A child's saddle is carried by an arm that comes from the front and passes between the thighs. This part joins the arm to the plate under the saddle.

The arm's end is two upright aluminium plates, 6 thick and 50 high, with inner faces 25 apart. Measure height from their lower edge. The saddle's plate is 8 mm aluminium; its underside is at 112 on the post's axis and rises 4° toward the rear. Everything is welded.

The child weighs 40 kg and may sit with all of it up to 50 mm ahead of or behind the post. If a weld cracks, the child must not drop. The thighs brush past on both sides, so nothing may stick out beyond the two plates. 40 a year.

Square tube fits flat between the plates and gives long straight welds, so the part is 25 x 25 x 2 in 6061-T6, sawn square at the foot and mitred at 4° on top. The mitre sets the saddle's tilt, so the plate needs no wedge. The tube is 116 mm long on its axis and stands 4 mm below the plates, which leaves a ledge for the weld.

400 N at 50 mm is 20 N m. The tube's section modulus is about 1,230 mm³, and 1,180 through the cross hole near its top, so the stress is 17 MPa there, low even beside a weld, where 6061 loses much of its strength.

Two 6 mm cross holes, at heights of 10 and 38, take spring pins through both plates and the post. They are the second path for the child's weight if a weld to the two plates cracks. They do nothing for the weld under the saddle's plate: if only that held the plate and it cracked, a child 50 mm ahead of or behind the post would tip the plate off the tube. Pins 35 mm long end inside the 37 mm over the plates, so they don't touch the thighs.

So the post has a second path at the top too: a 12.2 mm cross hole on its axis at a height of 90, for a 12 mm steel cross dowel 25 mm long, tapped M6. The 0.2 mm leaves room for paint and lets the dowel turn to the screw's 4°. An M6 x 35 countersunk screw goes down into the dowel through the saddle's plate, square to the plate and 1.5 mm ahead of the post's axis at the plate's underside. If the top weld cracks with the child 50 mm ahead, the plate tips on the tube's front edge, 12.5 mm from the axis and 11 mm from the screw. The screw then holds 400 x 37.5 / 11, about 1,400 N, and an M6 of class 8.8 bears several times that. The dowel ends flush with the tube, clear of the thighs. The plate's designer is asked for the screw's hole, 6.6 mm and countersunk from above, so that the head lies flush under the saddle. Dowel and screw go in after welding and painting, with thread locker, before the saddle covers them.

CAD program (CadQuery, mm):

```python
"""Seat post, about its own axis: x runs rearward, and z up from 40 above the lower edge of the arm's two plates."""

import cadquery as cq

SEAT_POST, SEAT_POST_WALL, SEAT_POST_BOTTOM, SEAT_POST_TOP = 25, 2, -44, 72
SEAT_POST_PINS, SPRING_PIN = (-30, -2), (6, 35)  # they end inside the arm's two plates, since the child's thighs pass here
SADDLE_TILT = 4
PAN_DOWEL_Z, PAN_DOWEL_D = 50, 12  # steel cross dowel, tapped M6: its screw holds the saddle's plate if the top weld cracks


def box_section(w, h, wall, r, bottom, length):
    section = cq.Workplane("XY", origin=(0, 0, bottom))
    outer = section.rect(w, h).extrude(length).edges("|Z").fillet(r)
    inner = section.rect(w - 2 * wall, h - 2 * wall).extrude(length).edges("|Z").fillet(r - wall)
    return outer.cut(inner)


# everything above the underside of the saddle's plate
above_pan = (
    cq.Workplane("XY", origin=(0, 0, SEAT_POST_TOP))
    .transformed(rotate=(0, -SADDLE_TILT, 0))
    .rect(4 * SEAT_POST, 4 * SEAT_POST)
    .extrude(2 * SEAT_POST)
)

pin_holes = (
    cq.Workplane("XZ")
    .pushPoints([(0, z) for z in SEAT_POST_PINS])
    .circle(SPRING_PIN[0] / 2)
    .extrude(SEAT_POST, both=True)
)
dowel_hole = (
    cq.Workplane("XZ")
    .center(0, PAN_DOWEL_Z)
    .circle(PAN_DOWEL_D / 2 + 0.1)  # the dowel turns in it to meet the tilted screw
    .extrude(SEAT_POST, both=True)
)

post = (
    box_section(SEAT_POST, SEAT_POST, SEAT_POST_WALL, 3, SEAT_POST_BOTTOM, SEAT_POST_TOP - SEAT_POST_BOTTOM + SEAT_POST)
    .cut(above_pan)
    .cut(pin_holes)
    .cut(dowel_hole)
)

result = post
```
